Where each arm tube of a spraying drone leaves the electronics cover, something must close the gap against rain and spray mist while still letting the cover lift straight up. The tube is 30 mm in diameter and its inner end is free during assembly; the cover's wall is 2.1 mm thick, leans inwards by 3° and stands 220 mm from the drone's axis at its rim, with a notch 38 mm wide whose round top is centred on the tube and whose sides run down to the rim, 16 mm below the tube's axis, where a flat sponge seal lies on a plate whose edge is 219.5 mm from the drone's axis. Inside the wall, the tube is free in to a radius of 195 mm; the yearly need is 1,800.

The notch is open at the bottom, so a plain round ring would leave two corners uncovered. I give the grommet a plug with the notch's own outline: round above, square below, 38 mm wide and reaching 16 mm down to the sponge seal. It runs 8 mm inwards, well past the leaning wall.

EPDM rubber stands weather and water, and 1,800 a year pay for a simple press mould. The bore is 29.3 mm, 0.7 mm under the tube, so the ring grips without glue. It needs no slit, because it is slid on over the free end.

Outside, a flange 44 mm across and 2 mm thick overlaps the notch's round top by 3 mm. A tapered lip lengthens the grip on the tube to 10 mm beyond the plug. The flange stands square to the tube, so it is up to 2 mm off the leaning wall at the top; the plug does the closing there.

The model, in CadQuery:

```python
"""Arm grommet. z runs outward along the tube, from the flange's inner face 220 mm from the drone's axis; +x points down."""

import cadquery as cq

ARM_Z = 428
TUBE_D = 30
RUBBER_GRIP = 0.7  # how far the bore's diameter is under the tube's
COVER_Z = 412
NOTCH_D, GROMMET_D = 38, 44

GROMMET_R = (TUBE_D - RUBBER_GRIP) / 2
GROMMET_IN = 8
GROMMET = [(GROMMET_R, 0), (GROMMET_D / 2, 0), (GROMMET_D / 2, 2), (TUBE_D / 2 + 2.5, 4), (TUBE_D / 2 + 1, 10), (GROMMET_R, 10)]

flange = cq.Workplane("XZ").polyline(GROMMET).close().revolve(360, (0, 0, 0), (0, 1, 0))

plug = (
    cq.Workplane("XY")
    .moveTo(0, NOTCH_D / 2)
    .threePointArc((-NOTCH_D / 2, 0), (0, -NOTCH_D / 2))
    .lineTo(ARM_Z - COVER_Z, -NOTCH_D / 2)
    .lineTo(ARM_Z - COVER_Z, NOTCH_D / 2)
    .close()
    .moveTo(0, 0)
    .circle(GROMMET_R)
    .extrude(-GROMMET_IN)
)

result = flange.union(plug)
```
